Each worm of the rotary table needs a carrier that slides in the housing's tunnel, 54 H6, to set the backlash, and never turns. Datum: the worm's axis below the wheel's middle, x to the right.

- Worm: 36.5 across its thread. Two taper roller bearings, 17 × 40 × 13.25, fill x −62 to −32 with 3.5 to spare, and a nut draws their inner rings together. A 6203, 40 across, sits at 32 to 44 and must float.
- Wheel: 119.5 across, 18 wide, its axis 72 above.
- Travel: 1 left, 4 right.
- Two hardened 12 mm pins come from the rear, 15° below level and at 45° to the axis, and push toward each other. Their noses are 11.6 across, and bevelled to lie flat on a face square to the axis. In mid travel they meet your outside at x ±19.

Thrust reaches 5.8 kN. Oil must flow through, to a channel 16 wide under the tunnel. 160 a year.

The bearings decide the accuracy, so their seats and the outside must share one axis. I turn the sleeve from 42CrMo4 tube, mill it, nitride it against the pins, and grind the outside on plugs in its ends, then the seats from each end, with the outside running true within 0.005.

It is 53.99 across and 108 long. A rib 3.5 wide stands between the taper bearings' outer rings and takes thrust both ways. The 6203's seat is 40.01, so that its ring slides. Between the seats the bore opens to 41, with ramps that lead the bearings in.

The wheel's window is a 121 arc stretched by the 5 of travel, which leaves 0.75 round the rim. Two notches have square shoulders, so the pins press along the sleeve and don't squeeze the seats. Their corners are drilled out at 3.5, so a pin meets no radius.

A 12 hole below drains the mesh. Tapered ends, 3 long, find the tunnel.

The part in OpenSCAD (millimetres):

```openscad
// Worm sleeve. Carries one worm in its bearings, and slides in the tunnel to set the backlash.
// Here z runs to the right along the worm's axis, as x does in the brief; x points to the rear, and y up.

$fn = 96;
eps = 0.01;

SHOULDER_R = 0.6;
// broken edges, and how far the tapered ends draw in
EDGE = 0.5;
LEAD_IN = 1;
TAPER_BEARING = [17, 40, 13.25];
WORM_BEARING = [17, 40, 12];
WORM_SPAN = 72;
NECK_HALF = 32;
RIB_W = 3.5;
RIB_D = 33;
RIB_X1 = -NECK_HALF - TAPER_BEARING[2];
RIB_X0 = RIB_X1 - RIB_W;
NUT_X = RIB_X0 - TAPER_BEARING[2];
TUNNEL_D = 54;
SLEEVE_D = 53.99;
SLEEVE_X1 = 46;
SLEEVE_WINDOW_D = 121;
// each way from its middle; new, a sleeve has 4 to go to the right, or 0.13 of backlash
SLEEVE_TRAVEL = 2.5;
SLEEVE_MIDDLE = -1.5;
// the ramps lead the bearings into their seats
SLEEVE_RELIEF_D = 41;
SLEEVE_RELIEF_HALF = 31;
SLEEVE_RAMP = 2;
FLOATING_SEAT_D = WORM_BEARING[1] + 0.01;  // G6: this ring slides
// tapered ends find the tunnel; oil passes the mesh and leaves under the worm
SLEEVE_NOSE = 3;
SLEEVE_DRAIN_D = 12;
NOTCH_X = 19;
NOTCH_L = 12;
NOTCH_W = 12;
NOTCH_CORNER_D = 3.5;
NOTCH_DEPTH = 9;
ADJUSTER_TILT = 15;

seat_d = TAPER_BEARING[1];

// Points of an arc about a centre.
function arc(centre, r, from, to, steps = 16) =
    [for (i = [0 : steps])
        let (a = from + (to - from) * i / steps)
        centre + r * [cos(a), sin(a)]];

// Beside a worm; z runs outward, x to the other one.
module shoulder(side) {
    rotate([0, 0, -ADJUSTER_TILT])
        translate([TUNNEL_D / 2, 0, side * NOTCH_X])
            rotate([0, 90, 0])
                rotate([0, 0, side > 0 ? 0 : 180])
                    children();
}

// Half the section of the turned sleeve.
module sleeve_section() {
    polygon(concat(
        [[seat_d / 2 + EDGE, NUT_X], [seat_d / 2, NUT_X + EDGE]],
        arc([seat_d / 2 - SHOULDER_R, RIB_X0 - SHOULDER_R], SHOULDER_R, 0, 90),
        [[RIB_D / 2, RIB_X0], [RIB_D / 2, RIB_X1]],
        arc([seat_d / 2 - SHOULDER_R, RIB_X1 + SHOULDER_R], SHOULDER_R, 270, 360),
        [
            [seat_d / 2, 0],
            [FLOATING_SEAT_D / 2, 0],
            [FLOATING_SEAT_D / 2, SLEEVE_X1 - EDGE],
            [FLOATING_SEAT_D / 2 + EDGE, SLEEVE_X1],
            [SLEEVE_D / 2 - LEAD_IN, SLEEVE_X1],
            [SLEEVE_D / 2, SLEEVE_X1 - SLEEVE_NOSE],
            [SLEEVE_D / 2, NUT_X + SLEEVE_NOSE],
            [SLEEVE_D / 2 - LEAD_IN, NUT_X]
        ]
    ));
}

module sleeve_relief() {
    polygon([
        [0, SLEEVE_RELIEF_HALF],
        [FLOATING_SEAT_D / 2, SLEEVE_RELIEF_HALF],
        [SLEEVE_RELIEF_D / 2, SLEEVE_RELIEF_HALF - SLEEVE_RAMP],
        [SLEEVE_RELIEF_D / 2, SLEEVE_RAMP - SLEEVE_RELIEF_HALF],
        [seat_d / 2, -SLEEVE_RELIEF_HALF],
        [0, -SLEEVE_RELIEF_HALF]
    ]);
}

module sleeve_drain() {
    translate([0, -TUNNEL_D / 2, SLEEVE_MIDDLE])
        rotate([90, 0, 0])
            translate([0, 0, -TUNNEL_D / 4])
                cylinder(d = SLEEVE_DRAIN_D, h = TUNNEL_D / 4 + eps);
}

// A square shoulder and a round end.
module notch_outline() {
    translate([NOTCH_W / 2 - NOTCH_L, 0])
        circle(d = NOTCH_W);
    translate([NOTCH_W / 2 - NOTCH_L, -NOTCH_W / 2])
        square([NOTCH_L - NOTCH_W / 2, NOTCH_W]);
}

module notch() {
    translate([0, 0, -NOTCH_DEPTH])
        linear_extrude(NOTCH_DEPTH + eps) {
            notch_outline();
            // drilled out, so that the pin meets no radius
            for (side = [-1, 1])
                translate([0, side * NOTCH_W / 2])
                    circle(d = NOTCH_CORNER_D);
        }
}

// window for the wheel
module window() {
    rotate([90, 0, 90])
        linear_extrude(2 * TUNNEL_D, center = true)
            translate([WORM_SPAN, SLEEVE_MIDDLE])
                hull()
                    for (side = [-1, 1])
                        translate([0, side * SLEEVE_TRAVEL])
                            circle(d = SLEEVE_WINDOW_D, $fn = 360);
}

module sleeve() {
    difference() {
        rotate_extrude($fn = 192)
            difference() {
                sleeve_section();
                sleeve_relief();
            }
        window();
        for (side = [-1, 1])
            translate([0, 0, SLEEVE_MIDDLE])
                shoulder(side)
                    notch();
        sleeve_drain();
    }
}

sleeve();
```
